We need the member that carries one rotor pod of a camera drone, 240 a year. Take the middle of its root as datum, x outward and z up. Two root clamps, 7 mm thick, stand at x = ±14. The pod's centre is at x = 235, z = 83, and its long axis rises 5° outward. Two more such clamps stand 22.5 mm to each side of that centre. All clamp openings are 27.8 mm square. A keyed sleeve goes between opening and arm; leave it at least 1 mm a side, and 6 mm of straight arm beyond the outer root clamp. M3 screws enter sideways at the middle of each clamp, and their tips stop 10.5 mm from the arm's axis.

The lower propeller's disc comes in to x = 101 at z = 9. Six 2.9 mm wires and a 1.6 mm lead run from pod to root, protected. The pod pulls up with 92 N at worst.

The wires want a closed duct and the load is bending, so I use a round aluminium tube, 25 mm outside with a 1 mm wall. At the root clamp's face the moment is 92 N x 217 mm = 20 N m. On 435 mm³ that is 46 MPa, far below the alloy's yield.

Two bends in one plane make the rise: up at 50°, then back to the pod's 5°. Both have a 50 mm radius, twice the diameter, which a mandrel can bend while the tube is soft; it is aged afterwards. The first bend starts at x = 23.7, just past the straight length that the sleeve needs. The tube passes the lower propeller's height about 30 mm inboard of its disc.

Both ends run to the clamps' outer faces. Four 3.1 mm cross holes take the screw tips. They lie at mid-height, where upward bending puts almost no stress. They are drilled in a jig after bending, so that both ends line up.

The tube alone doesn't protect the wires. Its bore has a radius of 11.5 mm, so the eight screw tips stand 1 mm into the duct, and a wire that shakes against their threads will chafe through. So the bundle, about 9 mm thick, runs in a 10 mm braided sleeve that comes out past both ends of the tube. The sleeve goes on before the bundle is drawn in, and has room to pass, as opposite tips are 21 mm apart. A cable tie round it at the root end keeps it from creeping along the wires. The model below holds only the tube.

The part in FreeCAD (millimetres):

```python
"""Arm tube."""

import math
import FreeCAD as App
import Part
from FreeCAD import Vector

TUBE_D, TUBE_WALL, BEND_R = 25, 1, 50
ROOT_RUN, CRANK_RUN, POD_RUN = 47, 94, 128  # root to first kink, kink to kink, kink to rotor axis
CRANK_ANGLE, POD_LEAN = 50, 5
ROOT_CLAMP_X, POD_CLAMP_X = 14, 22.5
CLAMP_T = 7
PIN_HOLE_D = 3.1  # the screw tips stand 1 mm into the bore, so the wires run in a braided sleeve
ROOT_END, POD_END = ROOT_CLAMP_X + CLAMP_T / 2, POD_CLAMP_X + CLAMP_T / 2
SIDES = (1, -1)


def sin(degrees):
    return math.sin(math.radians(degrees))


def cos(degrees):
    return math.cos(math.radians(degrees))


def bend(before, corner, after):
    """Start, middle and end of the arc that rounds the corner."""
    back = (before - corner).normalize()
    ahead = (after - corner).normalize()
    half = back.getAngle(ahead) / 2
    reach = BEND_R / math.tan(half)
    middle = corner + (back + ahead).normalize() * (BEND_R / math.sin(half) - BEND_R)
    return corner + back * reach, middle, corner + ahead * reach


KINK = Vector(ROOT_RUN + CRANK_RUN * cos(CRANK_ANGLE), 0, CRANK_RUN * sin(CRANK_ANGLE))
POD_ON_ARM = App.Placement(KINK, App.Rotation(Vector(0, 1, 0), -POD_LEAN)) * App.Placement(Vector(POD_RUN, 0, 0), App.Rotation())

start = Vector(-ROOT_END, 0, 0)
root_kink = Vector(ROOT_RUN, 0, 0)
end = POD_ON_ARM.multVec(Vector(POD_END, 0, 0))
bend_1 = bend(start, root_kink, KINK)
bend_2 = bend(root_kink, KINK, end)
path = Part.Wire([
    Part.LineSegment(start, bend_1[0]).toShape(),
    Part.Arc(*bend_1).toShape(),
    Part.LineSegment(bend_1[2], bend_2[0]).toShape(),
    Part.Arc(*bend_2).toShape(),
    Part.LineSegment(bend_2[2], end).toShape(),
])


def swept(radius):
    profile = Part.Wire([Part.makeCircle(radius, start, Vector(1, 0, 0))])
    return path.makePipeShell([profile], True, False)


tube = swept(TUBE_D / 2).cut(swept(TUBE_D / 2 - TUBE_WALL))
for frame, x in ((App.Placement(), ROOT_CLAMP_X), (POD_ON_ARM, POD_CLAMP_X)):
    for side in SIDES:
        base = frame.multVec(Vector(side * x, -TUBE_D, 0))
        tube = tube.cut(Part.makeCylinder(PIN_HOLE_D / 2, 2 * TUBE_D, base, Vector(0, 1, 0)))

result = tube
Part.show(result)
```
